- Clear pane that keeps dust and fingers off a depth camera behind a robot's chest cover.
- Bonding face on the cover: flat nylon, a slot shape 90 × 26 mm with full round ends. The opening in it is 82.5 × 18.5 mm, same centre, also round-ended.
- The camera's front stands 3 mm behind that face and must not touch the pane.
- The lenses lie within 36 mm of the centre, in one row, each 8 mm across. Nothing may cover them.
- Fitted from inside. No load but a fingertip's push.
- Indoors, 10 to 35 °C, wiped clean now and then.
- 50 a year.

A flat pane with an even thickness disturbs the camera least, so it is cut from acrylic sheet. Moulding would need a tool for 50 pieces a year and could leave flow marks in front of the lenses.

The outline is the full bonding face, 90 × 26 mm with round ends. That leaves a glue rim nearly 4 mm wide all round the opening, and the pane can be lined up by eye with the edge of its seat.

The sheet is 1.5 mm thick. It takes half of the 3 mm in front of the camera and leaves 1.5 mm of air for the glue line and for a push from outside. It has no holes or steps, so nothing lies in the view.

The part in CadQuery (millimetres):

```python
"""Camera window."""

import cadquery as cq

CAMERA_SLOT = (88, 24)


result = cq.Workplane("XY").slot2D(CAMERA_SLOT[0] + 2, CAMERA_SLOT[1] + 2).extrude(1.5)
```
